We need 3,000 push keys a year for the front of a laboratory heater, two on each, at least 12 mm across for gloved fingers and wiped with 70% ethanol. Each moves in a round collar in the panel, 15.6 mm in bore 1.2 mm behind the panel's face and 15.8 mm at its inner end, 7.6 mm behind the face, and must not come out at the front. Behind it, on the same axis, a bought switch has a 3.8 mm square stem, 3 mm long, that ends 6.2 mm behind the face; the switch works within 0.3 mm of travel at up to 3 N and returns the key, and the four 1.7 mm pegs on its body, on a 9.1 mm square, end 9.8 mm behind the face and can take a harder push.

Moulding in coloured ABS suits 3,000 small caps a year and needs no paint that ethanol could attack. The cap is 14.6 mm across, which suits gloves and leaves 0.6 mm all round in the collar. An 18 mm flange behind the collar cannot pass its 15.8 mm bore, so the key stays in even if it works loose from the switch.  The skirt's end is 0.5 mm above the switch's pegs: the switch gets its 0.3 mm of travel, and a push hard enough to force the key 0.2 mm further lands on its body. A square socket, 2.7 mm deep and 0.09 mm tighter than the stem, grips it, and a 1.2 mm slit lets the hub spring open. The hub is a square tube, 5.7 mm outside at the crown and hollow up to 1.8 mm under its top, with walls that grow, as draft, from 0.9 mm at the mouth to 1.1 mm at the crown. A round hub with a narrow core would leave a ring up to 2.6 mm thick there, which would sink the visible face. A 0.8 mm rib across the hollow ends 6.2 mm behind the panel's face and stops the stem. It lies in line with the slit and joins the walls only above it, so the hub can still spring open. The mould parts and is gated at the flange, out of sight.

CAD program (build123d, mm):

```python
"""Key."""

from build123d import *

KEY_D = 14.6
BUTTON_PLAY = 0.5
DIAL_HUB = 9.4
KEY_COLLAR = -7.6
FLANGE_T = 1.2
SLIT = (1.2, 5)
CONTROL_Z = -13.5
TACT_STEM = 3.8
TACT_H = 7.3
KEY_SKIRT = KEY_COLLAR - BUTTON_PLAY - FLANGE_T  # it stops on the switch's body, 0.2 past the click
GRIP = 0.09  # interference of the slit hub on the stem; the flange keeps the key in
UP = (Align.CENTER, Align.CENTER, Align.MIN)
CUT = Mode.SUBTRACT


def cap(d, crown, rim, skirt, hub_d, hub_z, wall):
    """A domed cap with a skirt and a hub."""
    r, hub = d / 2, hub_d / 2
    with BuildPart() as part:
        with BuildSketch(Plane.XZ) as half:
            with BuildLine():
                TangentArc((0, crown), (r - 0.1, rim), tangent=(1, 0))
                Polyline((r - 0.1, rim), (r, skirt), (r - wall + 0.3, skirt), (r - wall + 0.15, rim - wall), (hub + 0.12, crown - wall - 0.3), (hub, hub_z), (0, hub_z), (0, crown))
            make_face()
            fillet(half.vertices().sort_by_distance((r, rim))[0], 0.6)
        revolve(axis=Axis.Z)
    return part.part


def slit(z):
    """Lets a hub spring"""
    with BuildPart() as blade:
        with BuildSketch(Plane.XY.offset(z)):
            Rectangle(DIAL_HUB + 1, SLIT[0])
        extrude(amount=SLIT[1], taper=1.5)
    return blade.part


def drafted(x, y, high):
    """A block that narrows upward, as draft."""
    with BuildPart() as block:
        with BuildSketch():
            Rectangle(x, y)
        extrude(amount=high, taper=0.5)
    return block.part


d = KEY_D
rim = 0.8
skirt = KEY_SKIRT
stem = TACT_STEM
seat = CONTROL_Z + TACT_H
deep = 2.7
under = 0.4  # the crown's underside, 1.8 below its top
root = 1  # hub and rib start inside the crown

with BuildPart() as part:
    add(cap(d, 2.2, rim, skirt, stem + 3.6, under, 1.6))  # without its round hub
    with BuildSketch(Plane.XY.offset(skirt)):
        Circle(d / 2 + 1.7)
        Circle(d / 2 - 0.5, mode=CUT)
    extrude(amount=FLANGE_T)
    add(Pos(Z=root) * Rot(X=180) * drafted(5.7, 5.7, root - seat + deep))  # square hub, thin enough not to sink the face
    with Locations((0, 0, seat - deep)):
        Box(stem - GRIP, stem - GRIP, deep, align=UP, mode=CUT)
    add(Pos(Z=seat) * drafted(stem - 0.2, stem - 0.2, under - seat), mode=CUT)
    add(slit(seat - deep), mode=CUT)
    add(Pos(Z=root) * Rot(X=180) * drafted(stem - GRIP, 0.9, root - seat))  # rib that stops the stem; it comes after the slit, which would cut it away

result = part.part
```
